Seats, centres and turns a compact disc on its motor.

- Datum: the motor's mounting face; heights run towards the disc.
- Motor shaft: 2.0 mm diameter, ending at 5.6 mm. Bearing boss: 6 mm across, 1.2 mm high.
- Two screw heads, 3.6 mm across, stand at 8.5 mm radius with their tops at 2.8 mm.
- Disc: data face at 4.8 mm; hole 15 mm, thickness 1.2 mm, clamping zone 26 to 33 mm diameter.
- An incoming disc passes 3 mm above its seat and must clear the part.
- A ring magnet, 10 × 4 × 2.5 mm, is glued in, its open face at 6.6 mm. It pulls a clamper onto the disc with about 1.6 N. The clamper's nose, 3.7 mm across, centres in the magnet's bore and reaches 0.65 mm into it.
- Speed 200 to 580 rpm, -20 to +70 °C.
- 500,000 a year.

Disc height and centring both depend on this part, so I mould it in PBT with 30% glass, which shrinks little and holds its shape at 70 °C. The bore is then drilled and reamed to 1.98 mm, a 0.02 mm press on the shaft. It grips over 3.9 mm.

The disc lies on a ring from 26 to 29 mm diameter, inside the clamping zone; further in, the face is 0.3 mm lower. The hub is 14.94 mm at the seat, which leaves 0.06 mm in the hole. Above that it narrows to a cone that ends 12 mm wide, 1.8 mm above the seat. An incoming disc clears it by more than 1 mm.

The magnet sits in a 10.2 mm pocket round a 3.8 mm post, flush with the cone's top. Post and shaft end 1 mm below its face, 0.35 mm clear of the clamper's nose. Over the screw heads the underside is at 3.3 mm, 0.5 mm clear. Only the middle reaches lower, to lengthen the bore.

The model, in CadQuery:

```python
"""Turntable. z = 0 lies 8.2 mm from the motor's mounting face, on the motor's side, and z falls towards the disc: height h is at z = -8.2 - h."""

import cadquery as cq

DISC_HOLE = 15
PLAY_Z = -13
TABLE_D, CONE_Z, MAGNET = 29, PLAY_Z - 1.8, (10, 4, 2.5)

TABLE_BORE = 1.98

hub, seat, floor = (DISC_HOLE - 0.06) / 2, MAGNET[0] / 2 + 0.1, CONE_Z + MAGNET[2]
profile = [
    (TABLE_BORE / 2, -9.9),
    (2.6, -9.9),
    (2.6, -11),
    (6.2, -11),
    (6.6, -11.5),
    (TABLE_D / 2, -11.5),
    (TABLE_D / 2, PLAY_Z),
    (13, PLAY_Z),
    (12.7, PLAY_Z + 0.3),
    (hub, PLAY_Z + 0.3),
    (hub, PLAY_Z),
    (hub - 0.08, PLAY_Z - 0.3),
    (6, CONE_Z),
    (seat, CONE_Z),
    (seat, floor),
    (1.9, floor),
    (1.9, CONE_Z + 1),
    (TABLE_BORE / 2, CONE_Z + 1),
]
table = cq.Workplane("XZ").polyline(profile).close().revolve(360, (0, 0, 0), (0, 1, 0))

result = table
```
